This piece closes the foot of a glue feeder's pressure tank and leads the silicone out of its cartridge. Heights are from the steel platform on which it stands. The tank's bore is 124 mm from 31 to 40 mm up, where a shoulder narrows it to 122 mm; below that it widens by a cone to 127 mm. The cartridge stands at 40 mm, and its spout, 20 mm across, reaches 15 mm down on the axis. Glue leaves to the rear by a G1/4 nipple, 16 mm up, through a hole in the tank's wall. Air and glue reach 7 bar, which presses down with 8.5 kN, and neither may leak into the other. 300 are needed a year.

The platform can carry the 8.5 kN, so the bottom needs no thread or flange of its own. It is a plug 40 mm high, held between the platform and the tank's shoulder, turned from a slice of 6061 bar to 123.9 mm.

Two O-rings of 3 mm cord lie at the same height, 35 mm. One sits in the rim, within the 124 mm part of the bore, and slides past the wide foot untouched as the plug goes in. The other sits round the spout. Both have 2.3 mm of room, so they are squeezed by 23 percent. The spout's ring seals on its side, so small differences in cartridge length don't matter.

The spout's pocket is 20.5 mm wide and 32 mm deep, with a lead-in at the top. An 11.8 mm hole from the rear meets it below the spout's end, and has a G1/4 thread 13 mm deep.

The part in build123d (millimetres):

```python
"""Tank bottom."""

from build123d import *

UP = (0, 0, 1)
RIGHT = (1, 0, 0)
FRONT = (0, -1, 0)
BACK = (0, 1, 0)
CUT = Mode.SUBTRACT
G14 = 13.16
BOTTOM_T = 40
BOTTOM_R = 62
BOTTOM_SEAL_Z = 35
SPOUT_R = 10
GROOVE_WIDE = 4
GROOVE_DEEP = 2.3
OUTLET_Z = 16


def at(point, way):
    """A place whose z axis points that way."""
    way = Vector(way).normalized()
    return Plane(origin=point, z_dir=way, x_dir=BACK if abs(way.X) > 0.99 else Vector(RIGHT) - way * way.X).location


def rectangle(a0, a1, b0, b1, r=0):
    return [(a, b, r) if r else (a, b) for a, b in ((a0, b0), (a1, b0), (a1, b1), (a0, b1))]


def outline(points):
    """A sketch through (a, b) or, with a rounded corner, (a, b, radius)."""
    with BuildSketch() as sketch:
        Polygon(*[p[:2] for p in points], align=None)
        for a, b, *radius in points:
            if radius:
                fillet(sketch.vertices().sort_by_distance((a, b, 0))[0], radius[0])
    return sketch.sketch


def rods(points, way, d, long, mode=Mode.ADD):
    with Locations(*[at(p, way) for p in points]):
        Cylinder(d / 2, long, align=(Align.CENTER, Align.CENTER, Align.MIN), mode=mode)


def disc(d, low, high, mode=Mode.ADD):
    rods([(0, 0, low)], UP, d, high - low, mode)


def turned(profile, mode=Mode.ADD):
    """A profile in (radius, z), revolved about z."""
    revolve(Plane.XZ * outline(profile), Axis.Z, mode=mode)


def drilled(points, way, d, deep):
    rods(points, way, d, deep, CUT)


SPOUT_POCKET = [(SPOUT_R + 1, BOTTOM_T), (SPOUT_R + 0.25, BOTTOM_T - 1.5), (SPOUT_R + 0.25, 8)]
BOTTOM_OUTSIDE = [(BOTTOM_R - 0.05, 0), (BOTTOM_R - 0.05, BOTTOM_T - 0.3), (BOTTOM_R - 0.35, BOTTOM_T)]
BOTTOM_GROOVE = (BOTTOM_R - GROOVE_DEEP, BOTTOM_SEAL_Z - GROOVE_WIDE / 2, BOTTOM_SEAL_Z + GROOVE_WIDE / 2)

r, low, high = BOTTOM_GROOVE
with BuildPart() as part:
    turned([(0, 0), *BOTTOM_OUTSIDE, (0, BOTTOM_T)])
    turned(rectangle(r, BOTTOM_R, low, high), CUT)
    turned([(0, BOTTOM_T), *SPOUT_POCKET, (0, SPOUT_POCKET[-1][1])], CUT)
    disc(2 * (SPOUT_R + GROOVE_DEEP), low, high, CUT)  # an O-ring seals round the spout, whatever the cartridge's length
    drilled([(0, BOTTOM_R, OUTLET_Z)], FRONT, 11.8, BOTTOM_R)
    drilled([(0, BOTTOM_R, OUTLET_Z)], FRONT, G14, 13)

result = part.part
```
